This cover closes the motor space in a washing robot's shoulder, 300 a year. On the joint face, M6 screws follow a line through (27, 0), (-224, -146), (-248, -306), (-204, -361), (170, -361), (247, -233) and (254, 0) mm, dividing its sides into 3, 2, 1, 4, 2, 3 and 3 equal pitches. Two motors stand out of the face. One reaches 57 mm near (-22, -168). The other ends in a 90 mm can whose end centre is at (150, -166), 115 mm out, its axis tilted 26° from the face's normal towards -y; its rim reaches 135 mm, and 34 mm behind its end the motor widens to 124 mm, and 66 mm behind it to an octagon 147 mm across flats, whose upper edge reaches 88 mm at y = -71. A 2 mm gasket lies below the cover, and 17 mm wide clamping strips lie on it along the screw line. It is sprayed with oily cleaner and comes off for motor repairs.

The two motors need very different heights, so the hood is a faceted shell that rises over the tall one and falls away over the other. At 300 a year a sand casting gives this shape in one piece with no seams to seal. A356 keeps it light enough to lift off.

Wall and flange are both 5 mm thick. The side walls lean in by 2 to 7°, and the one along y = 0 by 30°, so the pattern draws. Outer edges have 7 mm radii.

The hood starts 13 mm inside the screw line, and a 17 mm strip needs 8.5 mm there. Sand cannot cast a sharp inside corner, so the hood's foot has a 3 mm radius, which ends 1.6 mm short of the strip. From a start at 9.5 mm it would reach nearly 2 mm under the strip and tilt it. The program draws this radius as a 45° flat, and the pattern is rounded to 3 mm. The wall along y = 0 still clears the motor by over 4 mm. The flange runs 11 mm outside the line. Only the joint face is milled, and eighteen 6.6 mm holes are drilled.

CAD program (CadQuery, mm):

```python
"""Shoulder cover."""

from math import radians, tan
import cadquery as cq

DRAFT = 1.5
COVER_WALL, COVER_FLANGE = 5, 5
LID_SCREW = 6
CLEAR = {4: 4.5, 5: 5.5, 6: 6.6, 8: 9, 10: 11, 12: 13.5}

SHOULDER_LINE = ((27, 0), (-224, -146), (-248, -306), (-204, -361), (170, -361), (247, -233), (254, 0))
SHOULDER_SPANS = (3, 2, 1, 4, 2, 3, 3)  # screw pitches along each side
SHOULDER_LAND = 11


def spaced(line, spans):
    sides = zip(line, line[1:] + line[:1], spans)
    return tuple((a[0] + (b[0] - a[0]) * k / n, a[1] + (b[1] - a[1]) * k / n) for a, b, n in sides for k in range(n))


SHOULDER_COVER_LEANS = (6, 2, 5, 5, 7, 3, 30)
SHOULDER_COVER_FACE = ((-212, -159, 100), (150, -345, 32), (235, -113, 166))
SHOULDER_COVER_CREASE = ((40, -12, 5), (-210, -158, 100), (-10, -98, 148))
SHOULDER_COVER_CHAMFER = ((182, -118, 158), (182, -274, 73), (233, -98, 146))
SHOULDER_COVER_EDGE = 7


def facet(a, b, c):
    """The plane through three points that run anticlockwise, seen from outside."""
    a, b, c = cq.Vector(a), cq.Vector(b), cq.Vector(c)
    return cq.Plane(a, normal=(b - a).cross(c - a))


def wall_facets(line, grow, leans, z=0):
    """A facet on each side of an anticlockwise line, leaning in by its angle."""
    walls = []
    for a, b, lean in zip(line, line[1:] + line[:1], leans):
        out = cq.Vector(b[1] - a[1], a[0] - b[0], 0).normalized()
        walls.append(cq.Plane(cq.Vector(*a, z) + out * grow, normal=out + cq.Vector(0, 0, tan(radians(lean)))))
    return walls


def faceted(facets, bottom, wall=0, edge=0):
    """The solid behind all facets, smaller by wall, its edges rounded but for those of its flat bottom."""
    body = cq.Workplane("XY", origin=(0, 0, bottom)).box(2000, 2000, 1000, centered=(True, True, False))
    for plane in facets:
        body = body.cut(cq.Workplane(plane).workplane(offset=-wall).rect(6000, 6000).extrude(3000))
    if edge:
        body = body.edges("not <Z").fillet(edge)
    return body


face, *slopes = (facet(*points) for points in (SHOULDER_COVER_FACE, SHOULDER_COVER_CREASE, SHOULDER_COVER_CHAMFER))
hood = [*wall_facets(SHOULDER_LINE, -13, SHOULDER_COVER_LEANS, COVER_FLANGE), face, *slopes]
# A flat that touches the 3 mm casting radius at the hood's foot; it stays below the hood's face
foot = [
    *wall_facets(SHOULDER_LINE, -11.2, [45] * len(SHOULDER_LINE), COVER_FLANGE),
    cq.Plane(face.origin - face.zDir, normal=face.zDir),
]

flange = (
    cq.Workplane("XY")
    .polyline(SHOULDER_LINE)
    .close()
    .offset2D(SHOULDER_LAND)
    .extrude(COVER_FLANGE, taper=2 * DRAFT)
)
skin = flange.union(faceted(foot, 1)).union(faceted(hood, 1, edge=SHOULDER_COVER_EDGE))
room = faceted(hood, -1, COVER_WALL, max(SHOULDER_COVER_EDGE - COVER_WALL, 2.5))
holes = (
    cq.Workplane("XY", origin=(0, 0, -1))
    .pushPoints(spaced(SHOULDER_LINE, SHOULDER_SPANS))
    .circle(CLEAR[LID_SCREW] / 2)
    .extrude(COVER_FLANGE + 2)
)

result = skin.cut(room).cut(holes)
```
